- The red signal on the right wall of a mailbox: lying rearward at rest, upright when there is mail to collect.
- Datum: the lower of two M5 screws, which is the pivot. The second is 36 mm straight above it and must stop the flag at both ends, 90° apart.
- Both screws carry 11 mm spacers that hold the flag 6 mm off the wall, and 10 mm nylon washers outside.
- The roof's top is 73 above the pivot. Raised, the flag must show well above it; at rest it stays below.
- The wall's front edge is about 94 forward of the pivot.
- It must stay up by itself and lower with 9 N at most.
- Load: 50 N at the tip, in any direction.
- Sun, rain, salt, fingers. 1,500 yearly.

A quarter-circle slot at 36 mm radius lets the upper screw guide the flag and stop it at both ends. Slot and pivot hole are 5.5 wide for the M5 screws.

The flag is L-shaped. Its arm, 38 mm wide, lies 30 to 68 above the pivot at rest, so it is below the roof's top. Raised, the arm stands ahead of the pivot, and its weight of about 0.24 kg holds it against the stop. Lowering takes 0.6 N at the tip, plus the friction of the washers. The tip then stands 160 above the pivot, 87 over the roof.

A sideways tug of 50 N bends the arm at its root: 50 × 112 / (38 × 3.4² / 6) = 76 MPa. In 1.9 mm sheet it would be 245, and stainless 304 yields at about 210; hence 3.4.

Stainless doesn't rust where fingers and washers wear the red powder. The blank is laser cut, and its end is bent out 17 mm as a finger tab.

The model, in FreeCAD:

```python
"""Flag."""

import math

import FreeCAD as App
import Part
from FreeCAD import Vector

T10 = 3.4
FLAG_TURN = 90
FLAG_L, FLAG_H, FLAG_ARM, FLAG_FOOT, FLAG_EDGE, FLAG_TAB, FLAG_R = 170, 78, 38, 58, 10, 17, 3
FLAG_T, FLAG_BEND = T10, 4.3  # thickness and inside radius
FLAG_SLOT_R, FLAG_HOLE = 36, 5.5
FLAG_END = FLAG_L - FLAG_EDGE


def polar(radius, angle):
    """The point at this radius and angle about the pivot."""
    a = math.radians(angle)
    return Vector(radius * math.cos(a), radius * math.sin(a), 0)


def flag_outline(length):
    """The flag about its pivot, with an arm of this length."""
    top = FLAG_H - FLAG_EDGE
    left, foot, end = -FLAG_EDGE, FLAG_FOOT - FLAG_EDGE, length - FLAG_EDGE
    wire = Part.makePolygon([
        Vector(left, top - FLAG_H, 0),
        Vector(foot, top - FLAG_H, 0),
        Vector(foot, top - FLAG_ARM, 0),
        Vector(end, top - FLAG_ARM, 0),
        Vector(end, top, 0),
        Vector(left, top, 0),
        Vector(left, top - FLAG_H, 0),
    ])
    outline = Part.Face(wire).extrude(Vector(0, 0, FLAG_TAB))
    corners = [
        e for e in outline.Edges
        if e.BoundBox.ZLength > FLAG_TAB / 2 and e.BoundBox.XMax < end - 0.1
    ]
    outline = outline.makeFillet(FLAG_R, corners)
    pivot = Part.makeCylinder(FLAG_HOLE / 2, FLAG_TAB)

    inner, outer = FLAG_SLOT_R - FLAG_HOLE / 2, FLAG_SLOT_R + FLAG_HOLE / 2
    start, middle = 90 - FLAG_TURN, 90 - FLAG_TURN / 2
    end_cap = polar(FLAG_SLOT_R, 90) + polar(FLAG_HOLE / 2, 180)
    start_cap = polar(FLAG_SLOT_R, start) + polar(FLAG_HOLE / 2, start - 90)
    slot_wire = Part.Wire([
        Part.Arc(polar(outer, start), polar(outer, middle), polar(outer, 90)).toShape(),
        Part.Arc(polar(outer, 90), end_cap, polar(inner, 90)).toShape(),
        Part.Arc(polar(inner, 90), polar(inner, middle), polar(inner, start)).toShape(),
        Part.Arc(polar(inner, start), start_cap, polar(outer, start)).toShape(),
    ])
    slot = Part.Face(slot_wire).extrude(Vector(0, 0, FLAG_TAB))
    return outline.cut(pivot).cut(slot)


# The section of the bent sheet
bend_out = FLAG_BEND + FLAG_T
bend_x = FLAG_END - bend_out
diagonal = Vector(math.sqrt(0.5), 0, -math.sqrt(0.5))
bend_centre = Vector(bend_x, -FLAG_H, bend_out)

p1 = Vector(-FLAG_EDGE, -FLAG_H, 0)
p2 = Vector(bend_x, -FLAG_H, 0)
p3 = Vector(FLAG_END, -FLAG_H, bend_out)
p4 = Vector(FLAG_END, -FLAG_H, FLAG_TAB)
p5 = Vector(FLAG_END - FLAG_T, -FLAG_H, FLAG_TAB)
p6 = Vector(FLAG_END - FLAG_T, -FLAG_H, bend_out)
p7 = Vector(bend_x, -FLAG_H, FLAG_T)
p8 = Vector(-FLAG_EDGE, -FLAG_H, FLAG_T)

section = Part.Wire([
    Part.LineSegment(p1, p2).toShape(),
    Part.Arc(p2, bend_centre + diagonal * bend_out, p3).toShape(),
    Part.LineSegment(p3, p4).toShape(),
    Part.LineSegment(p4, p5).toShape(),
    Part.LineSegment(p5, p6).toShape(),
    Part.Arc(p6, bend_centre + diagonal * FLAG_BEND, p7).toShape(),
    Part.LineSegment(p7, p8).toShape(),
    Part.LineSegment(p8, p1).toShape(),
])
sheet = Part.Face(section).extrude(Vector(0, 2 * FLAG_H, 0))
flag = sheet.common(flag_outline(FLAG_L)).removeSplitter()

tab_corners = [
    e for e in flag.Edges
    if e.BoundBox.ZMin > FLAG_TAB - 0.1 and e.BoundBox.YLength < 0.1
]
flag = flag.makeFillet(FLAG_R, tab_corners)

result = flag
Part.show(result)
```
